A touch panel has to sit sunk into the front of a carrier, so that passing trolleys can't scrape it. The front wall is 1.5 mm sheet, rolled to an outer radius of 750 mm about an upright axis, with an opening 140 wide and 114 high centred on its crown. The panel's bezel is 128 x 102 x 6 mm, its body needs a cut-out of 119 x 93, and four clamps press M4 screws on the back of whatever holds it, 4 mm outside the long edges of the cut-out. The whole bezel must lie at least 3 mm behind the wall's outer surface. This holder is welded to the wall's inside and coated with it. 120 a year.

The panel is flat and the wall is curved, so I put a shallow tray between them: a flat floor with four folded rims, laser-cut from 1.5 mm DC01 like the wall.

The floor lies 13 mm behind the crown of the outer surface. There the bezel is 7 mm deep, and at its sides, where the wall has curved back, still 4.3 mm.

The side rims are straight and about 8 mm high. The upper and lower rims are cut to the wall's inner curve, 11.5 mm high in the middle, so that all four touch the wall and can be welded without filling gaps. They stop 2 mm short of the floor's corners, which lets the brake fold each one freely.

Inside, the tray measures 140 x 114, flush with the opening. Round the cut-out this leaves a 10.5 mm border, on which the bezel seats in front and the clamp screws bear behind.

CAD program (build123d, mm):

```python
"""Screen recess. A shallow tray behind the front wall; the floor's front is z = 0, and the rims end on the wall's curve."""

from math import sqrt
from build123d import *

HALF_L = 430
END_R = 750
END_CENTRE = HALF_L - END_R
SHEET, SHEET_R = 1.5, 1.5
RECESS_W = 140
RECESS_H = 114
RECESS_Y = 417
RECESS_RELIEF = 2  # the rims stop short of the floor's corners
PANEL_CUTOUT = (119, 93)


def folded(plane, thickness, radius, *corners):
    """The section of a bent sheet, from the corners of its middle line."""
    with BuildSketch(plane) as section:
        with BuildLine():
            FilletPolyline(*corners, radius=radius + thickness / 2)
        trace(line_width=thickness)
    return section.sketch


def recess_rim(x):
    """How far the inside of the front wall stands before the recess's floor."""
    return END_CENTRE + sqrt((END_R - SHEET) ** 2 - x**2) - RECESS_Y


x, y, rim = (RECESS_W + SHEET) / 2, (RECESS_H + SHEET) / 2, recess_rim(0) + 1
with BuildPart() as tray:
    extrude(folded(Plane.XZ, SHEET, SHEET_R, (-x, rim), (-x, -SHEET / 2), (x, -SHEET / 2), (x, rim)), RECESS_H / 2 - RECESS_RELIEF, both=True)
    extrude(folded(Plane.YZ, SHEET, SHEET_R, (-y, rim), (-y, -SHEET / 2), (y, -SHEET / 2), (y, rim)), RECESS_W / 2 - RECESS_RELIEF, both=True)
    with Locations(Location((0, 0, END_CENTRE - RECESS_Y), (90, 0, 0))):
        Cylinder(END_R - SHEET, 2 * RECESS_H, mode=Mode.INTERSECT)
    Box(*PANEL_CUTOUT, 4 * SHEET, mode=Mode.SUBTRACT)

result = tray.part
```
